Two grooved rollers carry a cabinet's sliding door along this piece. It mounts on a board 570 mm wide between the cabinet's sides, through 10 mm holes 80 and 240 mm either side of the middle. Heights are from the line of these holes. The rollers' axles are 19 mm up and their treads are 20 mm across. Their flanges, 25 mm across and 4 mm apart at the tread, run centred 12.5 mm in front of the board. Spacers 11 mm across stand on the hole line, and the door's top edge is 10.5 mm below it. The door must not lift off. One roller may carry 160 N. The front is in view: no fixings, and no open gap at the ends. 20,000 a year.

Flat S235 bar, 18 x 3 mm, fits between the flanges with 0.5 mm on each side. Its top is 9 mm above the holes, where the treads need it, and the flanges then pass 1 mm above the spacers. Its lower edge leaves the door only 1.5 mm of lift, less than the flanges' 2.5 mm, so the rollers stay on. Halfway between fixings, 160 x 160/4/162 gives 40 MPa.

The bar has no holes. Studs welded to its back leave the front clean. At 566 mm it clears each side by 2 mm. The ends are bent back at an inside radius of 3 mm and stop 0.5 mm short of the board, which closes the gap. It is powder coated.

The model, in CadQuery:

```python
"""Rail. Its ends are turned back toward the board. z = 0 is the line of the holes, y = 0 the middle of the bar's thickness, 12.5 mm in front of the board."""

import cadquery as cq

RAIL_L = 566
RAIL_H = 18
RAIL_T = 3
RAIL_OFF = 11
RAIL_END_GAP = 0.5

y = RAIL_OFF - RAIL_END_GAP + RAIL_T / 2

outer = (
    cq.Workplane("XY", origin=(0, -RAIL_T / 2, 0))
    .box(RAIL_L, y + RAIL_T / 2, RAIL_H, centered=(True, False, True))
    .edges("|Z and <Y")
    .fillet(2 * RAIL_T)
)
inner = (
    cq.Workplane("XY", origin=(0, RAIL_T / 2, 0))
    .box(RAIL_L - 2 * RAIL_T, y, RAIL_H, centered=(True, False, True))
    .edges("|Z and <Y")
    .fillet(RAIL_T)
)
rail = outer.cut(inner)

result = rail
```
